On the front of our lifeline reel, a bronze bearing is pressed into a steel plate and carries the drum's shaft. We need a cap that covers the shaft's end and stops the bearing from creeping out by more than 1 mm. The clear case closes over it, so the cap is seen.

All heights are from the plate's front face. The bearing's collar is 31 mm across and 1.5 mm high, with a 20.1 mm bore. The shaft is 19.9 mm thick, ends at 6 mm and turns. The flat land on the plate is 51 mm across. The case's inner face lies at 8 mm, except over a central recess, 28 mm wide at its top, where it lies at 13 mm.

There is no load but the bearing's creep. Outdoors, -40 to 54 °C, 10,000 a year. No extra fasteners, please.

With no fasteners allowed, the case itself can hold the cap. A hollow dome rises into the central recess to 12.5 mm, half a millimetre short of the case. The cap can therefore lift by only 0.5 mm, less than the collar's 1.5 mm, so it cannot come off, and the bearing under it cannot creep further either.

The foot is a brim 45 mm across that sits on the plate. Its bore is 30.92 mm, a light press on the collar that only centres it. Inside, a step rests on the collar's face, and above it the dome clears the turning shaft by at least half a millimetre all round.

It is moulded in PC-ABS, parted under the brim and gated at the brim's edge, with a wall of about 2 mm in the dome. Eight low ribs stand on the brim, below the case's 8 mm.

CAD program (CadQuery, mm):

```python
"""Hub cap. The shaft's axis is z, and the plate's front face lies at z = OUTSIDE, 42 mm, so heights above the plate are z - 42."""

import cadquery as cq

WALL, DRAFT = 3, 2
BOSS_TOP = 58
PLATE = 3
INSIDE = 39
OUTSIDE = INSIDE + PLATE
SEAT = OUTSIDE + WALL
COLLAR_D = 31
COLLAR_T = 1.5
CAP_TOP = BOSS_TOP - WALL - 0.5

r, seat, brim = COLLAR_D / 2 - 0.04, OUTSIDE + COLLAR_T, SEAT + 0.5
cap = (
    cq.Workplane("XZ")
    .polyline([(r, OUTSIDE), (22.5, OUTSIDE), (22.3, brim), (12.9, brim), (12.6, CAP_TOP), (0, CAP_TOP), (0, CAP_TOP - 2),
               (10.5, CAP_TOP - 2), (10.7, seat), (r, seat)])
    .close()
    .revolve(360, (0, 0, 0), (0, 1, 0))
)
for radius, edge in [(22.3, 0.5), (12.9, 1), (12.6, 2), (10.5, 1)]:
    cap = cap.edges("%CIRCLE").filter(lambda e: abs(e.radius() - radius) < 0.001).fillet(edge)

ribs = (
    cq.Workplane("XY", origin=(0, 0, brim - 0.5))
    .polarArray((12.2 + 20.5) / 2, 22.5, 360, 8)
    .slot2D(20.5 - 12.2 + 2, 2)
    .extrude(3.5, taper=DRAFT)
)

result = cap.union(ribs)
```
